Operators raise and lower a beam to set how deep a row of points presses into soil. They need a scale beside it, so that they can return to a noted setting within 2 mm.

The scale lies on the front face of a post, next to the beam's end. Measured from the post's foot, the beam's lower edge moves between 143 and 218 mm. The post is 260 mm high and has two M3 threads for the scale at 149 and 253 mm, both 8 mm in from the edge beside the beam. A slot in the post begins 25 mm in from that edge; leave it free.

Wet peat is wiped off the scale daily, so printed marks would not last. One per machine, 200 a year.

Marks that survive daily wiping have to be cut into the metal. One laser set-up engraves the ticks and cuts the outline and both 3.4 mm holes in 1 mm 304, which is then polished.

Ticks are 2 mm apart, the accuracy asked for, and every fifth is 4 mm long instead of 2 mm, so tens can be counted without figures. They are 0.15 mm wide and 0.3 mm deep, and start at the edge beside the beam, where its corner is read.

At 12 mm wide, the strip stays 2 mm inside the post's edge and well clear of the slot. It is 212 mm long, with ticks covering the beam's whole travel; it also runs on below the lower screw, where it simply lies against the post.

The model, in FreeCAD:

```python
"""Height rule. Hangs from y = 0; the beam's edge is read against the ticks.

y = 0 is the rule's top end, 259 mm above the post's foot. RULE_TOP and RULE_SCREW_ZS are heights above the floor; the post's foot is at 680.
"""

import FreeCAD as App
import Part
from FreeCAD import Vector

CLEAR = {3: 3.4, 4: 4.5, 5: 5.5, 6: 6.6, 8: 9}
SKIN = 1
RULE_WIDE = 12
RULE_LONG = 212
RULE_TOP = 939
RULE_SCREW_ZS = (933, 829)
TICK_PITCH, TICK_WIDE, TICK_DEEP, TICKS = 2, 0.15, 0.3, (2, 4)

RULE_TICKS = [(-12 - k * TICK_PITCH, TICKS[k % 5 == 0]) for k in range(96)]

rule = Part.makeBox(RULE_WIDE, RULE_LONG, SKIN, Vector(-RULE_WIDE / 2, -RULE_LONG, 0))
holes = [Part.makeCylinder(CLEAR[3] / 2, SKIN, Vector(0, z - RULE_TOP, 0)) for z in RULE_SCREW_ZS]
ticks = [
    Part.makeBox(long, TICK_WIDE, TICK_DEEP, Vector(-RULE_WIDE / 2, y - TICK_WIDE / 2, SKIN - TICK_DEEP))
    for y, long in RULE_TICKS
]
rule = rule.cut(holes + ticks)

result = rule
Part.show(result)
```
